Four of these lock a trailer hitch base to tracks on the truck, so we need 4,000 a year. The user lifts one by hand, gives it a quarter turn to park it, and later lets it drop.

Heights are from the underside of the base's foot. The pin passes through 14 mm holes in the foot and in two bracket flanges, at 38.1 to 42.9 mm and 109.5 to 114.3 mm. Below, it enters a track hole made for a 1/2 in pin, with 15 mm free depth.

A bought roll pin, 3/16 x 1-1/2 in, crosses it and rests on the lower flange. A hairpin clip of 3.76 mm wire crosses it just under that flange and should allow 0.8 mm of lift. The user must see from above which way the roll pin lies.

A grip may reach 105 mm sideways. In braking one pin may take 14 kN in shear at the foot. Expect salt and dirt.

Shear sets the strength: 14,000 N on a 12.7 mm rod is 110 MPa. C45 rod, quenched and tempered, takes that and resists wear in the holes; zinc plating protects it.

The tip stands 12.7 mm below the foot. Less the 1.5 mm chamfer and the clip's play, about 10.3 mm of full diameter stays engaged.

The top is simply bent over into a 74 mm handle, so there is no separate knob to fix. Its centreline is 150 mm up, which leaves 29 mm under it for fingers. The 19 mm bend radius is gentle enough for the rod.

Two cross holes sit 45.3 and 35.4 mm up, well away from the shear plane. The upper one, 4.76 mm, grips the roll pin; the lower one, 3.97 mm, lets the clip slide. Both run parallel to the handle, so the handle shows how the roll pin lies.

CAD program (CadQuery, mm):

```python
"""Pull pin, with its tip at z = 0; the underside of the foot is at z = DECK."""

import cadquery as cq

IN = 25.4
BRACKET_T = 3 / 16 * IN
BRACKET_Z = 1.5 * IN
DECK = IN / 2  # the pull pins stand this far out under the feet
PULL_D, PULL_H, HANDLE_L, PULL_R, PULL_CHAMFER = IN / 2, DECK + 150, 74, 0.75 * IN, 1.5
ROLL_HOLE = 3 / 16 * IN
ROLL_D = 4.8
CLIP_HOLE, CLIP_PLAY = 5 / 32 * IN, 0.8  # a clipped pin can rise by this play only
CLIP_WIRE = 3.76
ROLL_Z = DECK + BRACKET_Z + BRACKET_T + ROLL_D / 2
CLIP_Z = DECK + BRACKET_Z - CLIP_PLAY - CLIP_WIRE / 2

path = (
    cq.Workplane("YZ")
    .moveTo(0, 0)
    .lineTo(0, PULL_H - PULL_R)
    .tangentArcPoint((PULL_R, PULL_H), relative=False)
    .lineTo(HANDLE_L, PULL_H)
)
pin = (
    cq.Workplane("XY")
    .circle(PULL_D / 2)
    .sweep(path)
    .faces("%PLANE")
    .edges()
    .chamfer(PULL_CHAMFER)
)
roll_hole = cq.Workplane("XZ").center(0, ROLL_Z).circle(ROLL_HOLE / 2).extrude(PULL_D, both=True)
clip_hole = cq.Workplane("XZ").center(0, CLIP_Z).circle(CLIP_HOLE / 2).extrude(PULL_D, both=True)

result = pin.cut(roll_hole).cut(clip_hole)
```
